Please design the long side member of a welded lifting deck. Five cross members, each 40 mm wide and 40 high, butt against its inner side. Their centres are 10, ±254 and ±399 mm from mid-length. The two at ±254 rest on the lift; the others only tie the frame together.

Take the inner face of the deck's 3 mm side skirt as datum. This member stands against that face. The end skirts cover its ends, and their inner faces are 838 mm apart. Batteries with their lids lift out past it, and they begin 22.5 mm inboard. The deck's skin lies on top, level with the cross members.

A rack's runner can put 8 kN on this member, spread over its length. The frame is coated after welding and used indoors. Volume is 100 a year.

The batteries leave 22.5 mm of width, while the cross members give 40 mm of height. A 40 x 20 x 3 mm box section, stood on edge, fits both and keeps 2.5 mm clear of the battery lids.

The load rests on two supports 508 mm apart, with an overhang at each end. Spread over 838 mm, 8 kN gives 4 kN x 254 mm - 4 kN x 209.5 mm = 178 N m at mid-length. With its rounded corners the section has about 2.6 cm³, so the stress is about 68 MPa, low for S355 and its welds.

The tube is sawn to 838 mm, which brings its ends flush with the outer faces of the end cross members. It has no holes or notches: every neighbour butts against it and is welded there, so a saw cut is the only work on it. Its inner side is flat over only 28 of its 40 mm, so the top and bottom walls of a cross member face its rounded corners, across a gap that opens from 0.8 to 6 mm. The weld fills that gap, and is ground level on top for the skin.

The part in build123d (millimetres):

```python
"""Side tube, along x from mid-length, with its underside at z = 0.

The side skirt's inner face is at y = 10 or y = -10, as the tube fits either side of the deck.
"""

from build123d import *

SLIDING_GAP = 4
APRON_T = 3
COAMING_Y = 426
APRON_Y = COAMING_Y - SLIDING_GAP
TUBE, SIDE_TUBE_W, TUBE_WALL, TUBE_R = 40, 20, 3, 6
END_TUBE_Y = APRON_Y - APRON_T - TUBE / 2
SIDE_TUBE_L = 2 * END_TUBE_Y + TUBE
length = SIDE_TUBE_L
width = SIDE_TUBE_W

with BuildPart() as piece:
    with BuildSketch(Plane.YZ):
        with Locations((0, TUBE / 2)):
            RectangleRounded(width, TUBE, TUBE_R)
            RectangleRounded(width - 2 * TUBE_WALL, TUBE - 2 * TUBE_WALL, TUBE_R - TUBE_WALL, mode=Mode.SUBTRACT)
    extrude(amount=length / 2, both=True)

result = piece.part
```
